- Job: the outer side and the front of a box that shields a lift-height sensor on a forklift's mast, just above a load wheel.
- Datum: the lower rear corner of the mounting wall's outer face; u forward, v up, w outward.
- Mounting wall: 210 wide, 317 high, 8 thick, behind w = 0.
- Two posts with M5 threads end at w = 108, at u 19 and v 30 and 298.
- Sensor: u 86 to 206, v 93 to 265 with its flange and wire outlet, out to w = 80. Its wire leaves through the top and can be unhooked.
- A second sheet forms top and back and is joined to this one for good. Its inner faces lie at v = 318 and u = -1, with an inner corner radius of 6.
- Loads: knocks and vibration only. Dust and wheel dirt come from ahead.
- The sensor must be reachable from the side. 200 a year.

Two faces at a right angle call for one bend, so this is 2 mm DC01, laser-cut and folded once. The bend has an inner radius of 2.

The side lies on the two posts at w = 108, and two 5.5 mm holes take their M5 screws. With these out and the wire unhooked, the whole box comes off, and the sensor stays on its wall.

The front stands 1 mm ahead of the wall's edge and runs back 7 mm past its outer face. It so covers most of the 8 mm edge, and dirt has no straight way in from ahead.

The side's upper rear corner is rounded to 6, to follow the inside of the other sheet's bend; the two are then welded along their edges. The bottom stays open, so dirt can fall out.

The part in build123d (millimetres):

```python
"""Box cover. The outer side and the front.

Drawn in the truck's axes: x forward, y to the left, z up. The brief's datum lies at (1194, -476, 280), so u = x - 1194, v = z - 280 and w = -476 - y.
"""

import math
from build123d import *

FAR = (-3000, 3000)
CLEAR = {3: 3.4, 4: 4.5, 5: 5.5, 6: 6.6, 8: 9, 10: 11, 12: 13.5, 16: 17.5, 20: 22}
BOX_X = (1191, 1407)
BOX_Y = (-586, -468)
BOX_Z = (280, 600)
BOX_T = 2
BOX_SCREWS = [(1213, 578), (1213, 310)]
BOX_BEND = 8
EX, EY, EZ = Vector(1, 0, 0), Vector(0, 1, 0), Vector(0, 0, 1)
AXES = {"x": EX, "y": EY, "z": EZ}
CUT, KEEP = Mode.SUBTRACT, Mode.INTERSECT


def sin(a):
    return math.sin(math.radians(a))


def tan(a):
    return math.tan(math.radians(a))


def spot(axis, level, place):
    """The point at a level along an axis; place is (y, z), (x, z) or (x, y)."""
    u, v = place[:2]
    return Vector({"x": (level, u, v), "y": (u, level, v), "z": (u, v, level)}[axis])


def rounded_edges(points, radii, closed=True):
    """Lines through the points, with an arc at each corner that has a radius."""
    runs = []
    for k, (p, r) in enumerate(zip(points, radii)):
        if not r:
            runs.append([p])
            continue
        a, b = (points[k - 1] - p).normalized(), (points[(k + 1) % len(points)] - p).normalized()
        half = a.get_angle(b) / 2
        runs.append([p + a * (r / tan(half)), p + (a + b).normalized() * (r / sin(half) - r), p + b * (r / tan(half))])
    edges = []
    for run, following in zip(runs, runs[1:] + runs[:closed]):
        if len(run) == 3:
            edges.append(Edge.make_three_point_arc(*run))
        if (following[0] - run[-1]).length > 1e-6:
            edges.append(Edge.make_line(run[-1], following[0]))
    return edges


def sketch(axis, level, corners):
    """A face from corners (u, v) or (u, v, radius)."""
    return Face(Wire(rounded_edges([spot(axis, level, c) for c in corners], [c[2] if len(c) > 2 else 0 for c in corners])))


def prism(axis, span, corners, mode=Mode.ADD):
    extrude(sketch(axis, span[0], corners), span[1] - span[0], dir=AXES[axis], mode=mode)


def rounds(axis, span, d, places=((0, 0),), mode=Mode.ADD):
    low, high = sorted(span)
    add([Solid.make_cylinder(d / 2, high - low, Plane(spot(axis, low, p), z_dir=AXES[axis])) for p in places], mode=mode)


def holes(axis, span, d, places=((0, 0),)):
    rounds(axis, span, d, places, CUT)


def shifted(path, by):
    """An open path moved to its left; its radii follow."""
    points = [Vector(c[:2]) for c in path]
    ways = [(b - a).normalized() for a, b in zip(points, points[1:])]
    out = []
    for c, p, a, b in zip(path, points, ways[:1] + ways, ways + ways[-1:]):
        q = p + EZ.cross(a + b) * (by / (1 + a.dot(b)))
        out.append((q.X, q.Y, c[2] - math.copysign(1, a.cross(b).Z) * by if len(c) > 2 and c[2] else 0))
    return out


def bent(path, t):
    """The section of a sheet that lies to the left of a path; the path's radii are those of its own face."""
    return list(path) + shifted(path, t)[::-1]


with BuildPart() as p:
    back, top = BOX_X[0] + BOX_T, BOX_Z[1] - BOX_T
    prism("z", (BOX_Z[0], top), bent([(back, BOX_Y[0]), (BOX_X[1], BOX_Y[0], 2 * BOX_T), (BOX_X[1], BOX_Y[1] - 1)], BOX_T))
    prism("y", FAR, [(back, BOX_Z[0]), (1500, BOX_Z[0]), (1500, top), (back, top, BOX_BEND - BOX_T)], KEEP)
    holes("y", (BOX_Y[0], BOX_Y[0] + 5), CLEAR[5], BOX_SCREWS)

result = p.part
```
